- Job: the turning outer shell of an outer-rotor motor. It holds the magnets, closes their magnetic path and drives a fan wheel.
- Datum: motor axis and the outside of the closed end.
- Hub: fixed in the closed end; neck 34 mm, with a 44 mm collar against the outside.
- Magnets: ten, fixed inside on a 129.8 mm circle, from 43 to 119 mm.
- Wheel flange: a ring of 136.2 mm bore, fixed outside from 69 to 77 mm.
- Fixed lips at the open end: the rim runs between radii 63.6 and 69.4 mm, and must overlap lips that start at 134 mm. The floor between them is at 144.5 mm.
- Speed 3,230 rpm, torque 7.2 N·m.
- Damp room air outside; no air may be drawn through the motor.
- 3,000 a year.

Steel is needed to carry the magnets' flux from pole to pole, and a deep-drawn cup gives wall and floor in one piece with no seam. DC01 draws and welds well.

- Wall: 3 mm, 130 mm inside and 136 outside. That leaves 0.1 mm for glue round the magnets and 0.1 mm for the flange ring to slide on before welding. Spinning presses the magnets against the wall, so the glue does not have to hold them in.
- Depth: 140 mm, which puts the rim 6 mm inside the lips without touching them.
- Floor: closed except for the 34.2 mm hub hole, so the fan cannot suck air through the motor.
- Corner: 12 mm inside radius. The blank is about 300 mm across, more than twice the cup, so it is drawn and then redrawn. The generous corner helps the sheet flow and ends well short of the magnets.

The part in FreeCAD (millimetres):

```python
"""Rotor cup. Closed on the inlet side; condensate leaves through the labyrinth at its mouth."""

import FreeCAD as App
import Part
from FreeCAD import Vector

CUP_R = 65
CUP_T = 3
CUP_H = 140
CUP_BEND = 12
CUP_HOLE = 34.2


def rounded_cylinder(radius, z, bend):
    """Cylinder from z up to the mouth, with its bottom edge rounded."""
    body = Part.makeCylinder(radius, CUP_H - z, Vector(0, 0, z))
    bottom = [e for e in body.Edges if abs(e.CenterOfMass.z - z) < 1e-6]
    return body.makeFillet(bend, bottom)


outside = rounded_cylinder(CUP_R + CUP_T, 0, CUP_BEND + CUP_T)
inside = rounded_cylinder(CUP_R, CUP_T, CUP_BEND)
hole = Part.makeCylinder(CUP_HOLE / 2, CUP_H)

result = outside.cut(inside).cut(hole)
Part.show(result)
```
